- Hangs the servo that rolls a camera gimbal from a fixed plate above it.
- Datum: the roll axis; x sideways, z up. y = 0 is the face that the servo's ears sit on.
- Servo: case 40.4 × 20 mm, passing rearward through that face. Shaft at x = 36.9, z = 58; case centre 10.1 mm nearer x = 0. Ear holes on 49.5 × 10 mm.
- Plate: underside at z = 111, with M3 slots at x = 14 and 46, 9 mm forward of the face. They allow 5 mm of sideways travel to set the gear mesh.
- Under the part the camera swings back past the face, reaching up to z = 35 there. All other moving parts start 10.7 mm forward of the face. Up to 15 mm forward they sweep a radius of 102 mm about the roll axis; beyond that, more.
- Load: 2 N m at stall on a pinion of 21.25 mm radius, 18.8 mm forward of the face.
- 40 a year.

The servo needs an upright face and the plate a level one, so a single bend makes the part. It is laser-cut from 1.9 mm 5052-H32, which bends without cracking at a 2 mm inside radius.

At stall the teeth push with 2 / 0.02125 = 94 N. With their separating force, at most 79 N of it acts up or down, 18.8 mm forward: 1.5 N m. Through the ear holes, the two strips beside the servo's opening are 14 mm wide together. If they took it all, the stress would be about 180 MPa, only just under the sheet's yield of about 190 MPa, so a stall is this part's limit.

The opening is 41.2 × 20.8 mm, 0.4 mm clear all round the case, with four 3.4 mm holes for the ears. The upright ends at z = 43, which leaves 4.6 mm below the opening and stays 8 mm above the camera.

The flange reaches 14 mm forward. Its underside at z = 109.1 stays above the 102 mm sweep. Its two 4.2 mm holes take clinch nuts, so the mesh is set and tightened from above, with no nut to hold.

The part in CadQuery (millimetres):

```python
"""Servo bracket. Angle that hangs the roll servo from the plate above it."""

import math
import cadquery as cq

SHEET = 1.9
M3_CLEAR = 3.4
CLINCH_HOLE = 4.2
GIMBAL_Y = -10
YOKE_W = 61
CARRIAGE_TOP = 111
SERVO_L = 40.4
SERVO_W = 20
SERVO_AX = 10.1
SERVO_EYELET = 1.2
SERVO_MID = SERVO_AX - SERVO_L / 2
SERVO_HOLES = [(SERVO_MID + x, y) for x in (-24.75, 24.75) for y in (-5, 5)]
SPLINE_Z = 11.8
SPLINE_L = 3.6
PINION_L = 7.5
PINION_SEAT = 3.3
PINION_LIFT = SPLINE_Z + SPLINE_L - PINION_SEAT
ROLL_MODULE = 1.25
ROLL_TEETH = 34
RING_TEETH = 144
PINION_ANGLE = 32.5
SECTOR_LIFT = 4
ROLL_CENTRES = ROLL_MODULE * (RING_TEETH - ROLL_TEETH) / 2
PINION_X, PINION_Z = ROLL_CENTRES * math.sin(math.radians(PINION_ANGLE)), ROLL_CENTRES * math.cos(math.radians(PINION_ANGLE))
SECTOR_Y = GIMBAL_Y + YOKE_W / 2 + SECTOR_LIFT
BRACKET_Y = SECTOR_Y + PINION_L + PINION_LIFT + SERVO_EYELET
BRACKET_X, BRACKET_LOW, BRACKET_FLANGE, BRACKET_BEND = (-4, 58), 43, 14, 2
BRACKET_HOLES = [(14, BRACKET_Y - 9), (46, BRACKET_Y - 9)]
ROLL_SERVO_HOLES = [(PINION_X + x, PINION_Z + z) for x, z in SERVO_HOLES]


def servo_cutouts():
    return (
        cq.Sketch()
        .push([(PINION_X + SERVO_MID, PINION_Z)])
        .rect(SERVO_L + 0.8, SERVO_W + 0.8)
        .reset()
        .vertices()
        .fillet(1)
        .reset()
        .push(ROLL_SERVO_HOLES)
        .circle(M3_CLEAR / 2)
        .reset()
    )


bracket = (
    cq.Workplane("YZ", origin=(BRACKET_X[0], 0, 0))
    .moveTo(0, BRACKET_LOW)
    .lineTo(SHEET, BRACKET_LOW)
    .lineTo(SHEET, CARRIAGE_TOP - SHEET - BRACKET_BEND)
    .tangentArcPoint((-BRACKET_BEND, CARRIAGE_TOP), relative=False)
    .lineTo(-BRACKET_FLANGE, CARRIAGE_TOP)
    .lineTo(-BRACKET_FLANGE, CARRIAGE_TOP - SHEET)
    .lineTo(-BRACKET_BEND, CARRIAGE_TOP - SHEET)
    .tangentArcPoint((0, CARRIAGE_TOP - SHEET - BRACKET_BEND), relative=False)
    .close()
    .extrude(BRACKET_X[1] - BRACKET_X[0])
)
bracket = bracket.cut(cq.Workplane("XZ").placeSketch(servo_cutouts()).extrude(-SHEET))
bracket = bracket.cut(
    cq.Workplane("XY", origin=(0, 0, CARRIAGE_TOP))
    .pushPoints([(x, y - BRACKET_Y) for x, y in BRACKET_HOLES])
    .circle(CLINCH_HOLE / 2)
    .extrude(-SHEET)
)

result = bracket
```
